A hanging gate stops totes at a rack's exit, and its latch needs something fixed to hook. That is this piece, 100 a year. Datum is the axis of the fixed gate bar, x to the rear, y up; positions along the bar are from the rack's middle. The bar is aluminium: a 24 mm round core with four dovetail ribs, 9 mm wide at the outer edges and 7.5 mm at the root, standing to 28 mm across, one straight up. The latch lies from 84 to 90 mm along the bar. With the gate shut, its pivot is at x = 0, y = −73, with a round boss of 10 mm radius that should also end the gate's closing swing. Its hook has its holding face at x = −23, from y = −70 to −80. A hinge collar of 19 mm radius begins at 89.8 mm. A rolling tote brings 1.4 J; allow 1.1 kN at the hook. The piece must not turn or creep along the bar.

The hook pulls 73 mm from the bar's axis: 1,100 × 73 = 80 N m. A clamp would slip, so the hole is keyed on the bar's four ribs with 0.3 mm of play, and the ribs take the torque. If all four share it over their whole flanks, each bears about 140 MPa, which 6063-T6 stands; uneven contact is the risk here.

So the keyways taper with the ribs: 9.3 mm wide at 13.3 mm from the bar's axis, and 7.8 mm at 11.4 mm. Straight sides, 9.3 mm apart, would touch only the dovetails' outer edges. Each edge would take 1,500 N on 6 mm of length; at 170 MPa, where 6063-T6 yields, that needs a band 1.5 mm wide, so the edge would crush by about 0.5 mm and the tooth would give nearly 3 mm at the hook.

One laser-cut 6 mm plate of C45 gives ring and tooth together. The tooth is 12.5 mm wide, from x = −22.5 to −10. Its back meets the latch's boss and stops the gate; its front leaves the hook 0.5 mm of play. It ends at y = −76.5, above the hook's throat.

The narrowest section is at y = −59, 14 mm above the load: 15,700 N mm on 156 mm³, or 100 MPa. Above it the tooth widens into the 44 mm ring.

An M3 set screw on the top rib stops creep. The plate stands from 82 to 88 mm, clear of the collar, and overlaps the latch by 4 mm. It is tumbled and blackened.

The part in build123d (millimetres):

```python
"""Gate catch. Keyed on the fixed bar's ribs. The gate shuts against the back of its tooth, and the latch hooks its front."""

from build123d import *

TUBE_D = 28
TUBE_CORE_D = 24
RIB_TOP = 9
RIB_ROOT = 7.5
LATCH_T = 6
LATCH_DROP = 73
LATCH_BOSS_D = 20
LATCH_HOOK = (-23, 3)
CATCH_D = 44
CATCH_DROP = LATCH_DROP + 3.5
CATCH_PLAY = 0.5
CATCH_KEY_PLAY = 0.3
BASE = (Align.CENTER, Align.CENTER, Align.MIN)
CENTRE = [(0, 0)]


def boss(d, z0, z1, spots=CENTRE, on=Plane.XY, mode=Mode.ADD):
    """Cylinders on the piece being built, from z0 to z1 along the plane's normal."""
    with Locations(*[on.location * Pos(x, y, z0) for x, y in spots]):
        Cylinder(d / 2, z1 - z0, align=BASE, mode=mode)


def bore(d, z0, z1, spots=CENTRE, on=Plane.XY):
    boss(d, z0, z1, spots, on, Mode.SUBTRACT)


CATCH_FRONT, CATCH_BACK = LATCH_HOOK[0] + CATCH_PLAY, -LATCH_BOSS_D / 2
KEY_ROOT, KEY_TOP = (((d**2 - width**2) ** 0.5 / 2, (width + CATCH_KEY_PLAY) / 2) for d, width in ((TUBE_CORE_D, RIB_ROOT), (TUBE_D, RIB_TOP)))
KEY_FLANK = [KEY_ROOT, KEY_TOP, ((TUBE_D + CATCH_KEY_PLAY) / 2, KEY_TOP[1])]  # tapers with the dovetail rib, so that its whole flank bears


def catch_blank():
    """Drawn flat about the bar: x to the rear, y up. z = 0 is the plate's face at 82 mm along the bar."""
    with BuildPart() as blank:
        with BuildSketch():
            Circle(CATCH_D / 2)
            Polygon((0, 0), (CATCH_FRONT + 2, 0), (CATCH_FRONT, -CATCH_D), (CATCH_FRONT, -CATCH_DROP), (CATCH_BACK, -CATCH_DROP), (CATCH_BACK, 14 - LATCH_DROP), (14, -15), align=None)
            Circle((TUBE_CORE_D + CATCH_KEY_PLAY) / 2, mode=Mode.SUBTRACT)
            with PolarLocations(0, 4):
                Polygon(*[(x, -y) for x, y in KEY_FLANK], *KEY_FLANK[::-1], align=None, mode=Mode.SUBTRACT)
        extrude(amount=LATCH_T)
    return blank.part


with BuildPart() as catch:
    add(catch_blank())
    bore(3, -CATCH_D, 0, [(0, LATCH_T / 2)], Plane.XZ)

result = catch.part
```
